A battery hatch on a target drone is held by two thumb screws, opened after every flight. This part is what each screws into. Datum: the hatch's inner face, z = 0, on the screw's axis.
- The screw has a 4 mm length of M3 thread at its tip, behind a thinner waist. Tight, that thread lies from z = 5 to z = 9.
- Once undone, the screw must hang free with the hatch still shut.
- Above is a steel deck, underside at z = 16.6, with an M3 nut whose thread runs from z = 17.2 to 19.6. A circuit board lies at z = 20.8.
- The hatch must close on the drone's body, not on this part.
- A plastic wall stands 3.1 mm from the axis.
- Threads wear, so it must be renewable through the open hatch.
- 600 a year.

Frequent use asks for a steel thread, and renewal asks for flats that slim pliers can grip beside the plastic wall. So it is turned from 5 mm hexagon bar in free-cutting steel and zinc plated. The hexagon's corners sweep a radius of 2.9 mm, inside the 3.1 mm available; a 5.5 mm bar would sweep 3.2 mm and touch the wall.

The body is 16.5 mm long, so its mouth stops 0.1 mm short of the hatch. The first 4.5 mm are bored to 3.4 mm and house the screw's 4 mm thread when it is undone. The M3 thread follows, to 10.5 mm deep, and takes the whole of the screw's thread when tight.

At the other end a 3.2 mm stud enters the deck's nut. A 1 mm relief at its root lets the shoulder seat, and its tip stays 1 mm below the board. Undoing the thumb screw also turns the post the way it unscrews, so the stud is set in the nut with a removable, medium-strength thread locker, and so is each new post.

The model, in CadQuery:

```python
"""Hatch post. Screwed into a clinch nut of the deck, so that a worn one is changed through the hatch; z = 0 at its mouth"""

import math

import cadquery as cq

M3_CLEAR = 3.4
M3_CORE, M3_RELIEF, M3_RELIEF_L, HEX_BAR, TURNED_CHAMFER = 2.5, 2.3, 1, 5, 0.3
POST_L, POST_STUD_L, POST_MOUTH_L, POST_TAP_L, POST_DRILL_L = 16.5, 3.2, 4.5, 10.5, 12.5  # the mouth houses the thread of a screw that is undone

post = (
    cq.Workplane("XY")
    .polygon(6, HEX_BAR / math.cos(math.pi / 6))
    .extrude(POST_L)
    .faces(">Z").workplane()
    .circle(M3_RELIEF / 2)
    .extrude(M3_RELIEF_L)
    .faces(">Z").workplane()
    .circle(3 / 2)
    .extrude(POST_STUD_L - M3_RELIEF_L)
    .faces(">Z").edges()
    .chamfer(TURNED_CHAMFER)
    .faces("<Z").workplane()
    .cskHole(M3_CLEAR, M3_CLEAR + 2 * TURNED_CHAMFER, 90, depth=POST_MOUTH_L)
    .faces("<Z").workplane()
    .hole(3, POST_TAP_L)
    .faces("<Z").workplane()
    .hole(M3_CORE, POST_DRILL_L)
)

result = post
```
